Sliding 13 mm back and 12 forward over a fixed nozzle barrel, this part shapes the water from fog to jet. 60 a year.

z runs forward from the barrel's mounting face; sizes are for mid-stroke.
- Barrel flange 114 across, screw heads up to z = 20 within 112 across.
- Two guide bands, 90.4 across, at z = 49 to 58.7 and 128 to 137.7.
- Fixed ring head, 133.75 across, z = 171 to 191, with an O-ring near z = 181; its circlip starts at z = 168.
- Baffle 112 across, z = 199 to 234. The part must reach past it.
- Actuator clevis at z = 195, 65 degrees round from the underside (-y) toward -x: foot 44 x 20, seat 78.3 from the axis, two 4.5 holes 32 apart.

The actuator's body lies 81 from the axis up to z = 135. It pushes with 900 N at most. Dirty water, grit, no maintenance between fires.

All sliding faces are round and share one axis, so the sleeve is turned from 6061-T6 hollow bar and hard-anodised against grit.

It runs from z = 13 to 245. The rear recess, 115 across and 22 deep, swallows the barrel's flange when the sleeve is drawn back and still clears the screw heads by 2 mm. Next comes a 90.5 guide bore that covers both bands over the whole stroke. It ends at z = 153, so fully forward it stops 3 mm short of the circlip.

The front bore of 134 slides on the head's O-ring and flares to 150 at the mouth. Outside, the sleeve is 158 at the front, which passes 2 mm inside the actuator, and slimmer behind.

A shallow flat seats the clevis. Its two M4 holes are blind and end about 1 mm short of the seal's bore. A 4 mm hole vents and drains the space behind the head.

The part in OpenSCAD (millimetres):

```openscad
// Pattern sleeve.

$fn = 96;
eps = 0.01;

SPOUT_D = 114;
SLEEVE_L = 245;
SLEEVE_D_HEAD = 158;
// drawn back, the sleeve lets a cone of 110 degrees pass; pushed out, it gathers it to a jet
SLEEVE_FOG = -13;
SLEEVE_JET = 12;
SLEEVE_BORE = 134;
HEAD_Z = 171;
ACTUATOR_EYE = 195;
ACTUATOR_TURN = 65;
CLEVIS = [44, 20];
CLEVIS_SEAT = SLEEVE_D_HEAD / 2 - 0.7;
CLEVIS_SCREWS = [-16, 16];
GUIDE_BORE = 90.5;
PITCH = 0.7;  // M4

CIRCLIP_T = 3;
HEAD_CLIP = HEAD_Z - CIRCLIP_T;

rear = -SLEEVE_FOG;
floor_z = HEAD_CLIP - SLEEVE_JET - 3;
flare = SLEEVE_L - 4.5;
edge = 1.5;

// A body of revolution about z; its long square outer corners are chamfered.
module body() {
    head = SLEEVE_D_HEAD / 2;
    guide = GUIDE_BORE / 2;
    spout = (SPOUT_D + 1) / 2;
    rotate_extrude($fn = 360)
        polygon([
            // outside
            [60, rear],
            [60, 24],
            [70, 145],
            [head - edge, 145],
            [head, 145 + edge],
            [head, SLEEVE_L - edge],
            [head - edge, SLEEVE_L],
            // inside
            [75, SLEEVE_L],
            [SLEEVE_BORE / 2, flare],
            [SLEEVE_BORE / 2, floor_z],
            [guide + edge, floor_z],
            [guide, floor_z - edge],
            [guide, rear + 22 + edge],
            [guide + edge, rear + 22],
            [spout, rear + 22],
            [spout, rear]
        ]);
}

// Blind thread along z; the core hole runs three pitches further and ends in the drill's point.
module tap(d, pitch, depth) {
    core = (d - pitch) / 2;
    bottom = depth + 3 * pitch;
    rotate_extrude()
        polygon([
            [0, -eps],
            [d / 2, -eps],
            [d / 2, depth],
            [core, depth],
            [core, bottom],
            [0, bottom + core / tan(59)]
        ]);
}

difference() {
    body();

    // seat and screws of the clevis
    rotate([0, 0, -90 - ACTUATOR_TURN])
        translate([CLEVIS_SEAT, 0, ACTUATOR_EYE]) {
            translate([0, -CLEVIS[1], -(CLEVIS[0] + 6) / 2])
                cube([2, 2 * CLEVIS[1], CLEVIS[0] + 6]);
            for (z = CLEVIS_SCREWS)
                translate([0, 0, z])
                    rotate([0, -90, 0])
                        tap(4, PITCH, 7.1);
        }

    // vents and drains the room behind the head
    translate([0, -SLEEVE_D_HEAD / 2 - eps, floor_z + 4])
        rotate([-90, 0, 0])
            cylinder(d = 4, h = 14 + eps);
}
```
